A plotter's pen holder is mounted on this plate, and buyers may fix tools of their own to it instead. Coordinates are from the plate's middle. Behind it is a 6 mm slide with 3.4 mm clearance holes at (±14.5, 17.5) and (±12.5, -6.5) for M3 screws from the back. Four screw heads stand out of the slide's face at (±6, ±6.5), 3.8 mm in diameter and 2 mm high, and the plate must lie flat all the same. In front, the holder is 20 mm wide, centred on x = 0, and is held by M3 screws from the front at (0, 8.5) and (0, -19). A hand may press down with 50 N about 10 mm in front of the plate. Each of the 400 plotters a year has one.

Screws come from both sides, so the plate itself carries the threads. At 3 mm, 5052 aluminium gives an M3 screw six turns, and 50 N at 10 mm is only 500 N mm.

Four 4.5 mm holes take the slide's screw heads. These are 2 mm high, so they sink below the front face, and the holder covers them.

I make the plate 51 x 46 mm to leave room for other tools beside the holder: seven spare M3 threads and two plain 6 mm holes, all outside the holder's 20 mm width. A buyer can add a bracket without drilling.

The outline is laser cut with 3 mm corners; the holes are drilled and tapped, and the plate is anodised.

The part in FreeCAD (millimetres):

```python
"""Tool plate."""

import FreeCAD as App
import Part
from FreeCAD import Vector

CLEAR = {2: 2.4, 3: 3.4, 4: 4.5, 5: 5.5}
SIDES = (-1, 1)
THIN_T = 3
MGN7 = dict(w=7, h=4.8, pitch=15, hole=2.4, bore=(4.2, 2.3), height=8, gap=1.5, block_w=17, grid=(12, 13), thread=(2, 2.5))
TOOL_W = 51
TOOL_H = 46
TOOL_R = 3
TOOL_SCREWS = [(s * x, z) for x, z in ((14.5, 17.5), (12.5, -6.5)) for s in SIDES]
TOOL_SPARES = [(s * x, z) for x, z in ((21, 5), (21, -9), (15, -13.5)) for s in SIDES] + [(21, -13.5)]
TOOL_BIG, TOOL_BIG_D = [(s * 15, 1) for s in SIDES], 6
HOLDER_Z = -8.5
HOLDER_SCREWS = (-10.5, 17)
HOLDER_TAPS = [(0, HOLDER_Z + z) for z in HOLDER_SCREWS]


def holes(points, d):
    return [Part.makeCylinder(d / 2, THIN_T + 2, Vector(x, y, -1)) for x, y in points]


plate = Part.makeBox(TOOL_W, TOOL_H, THIN_T, Vector(-TOOL_W / 2, -TOOL_H / 2, 0))
uprights = [e for e in plate.Edges if e.BoundBox.ZLength > THIN_T / 2]
plate = plate.makeFillet(TOOL_R, uprights)

grid_x, grid_y = MGN7["grid"]
grid = [(sx * grid_x / 2, sy * grid_y / 2) for sx in SIDES for sy in SIDES]

result = plate.cut(
    holes(TOOL_SCREWS + HOLDER_TAPS + TOOL_SPARES, 3)
    + holes(TOOL_BIG, TOOL_BIG_D)
    + holes(grid, CLEAR[4])
)
Part.show(result)
```
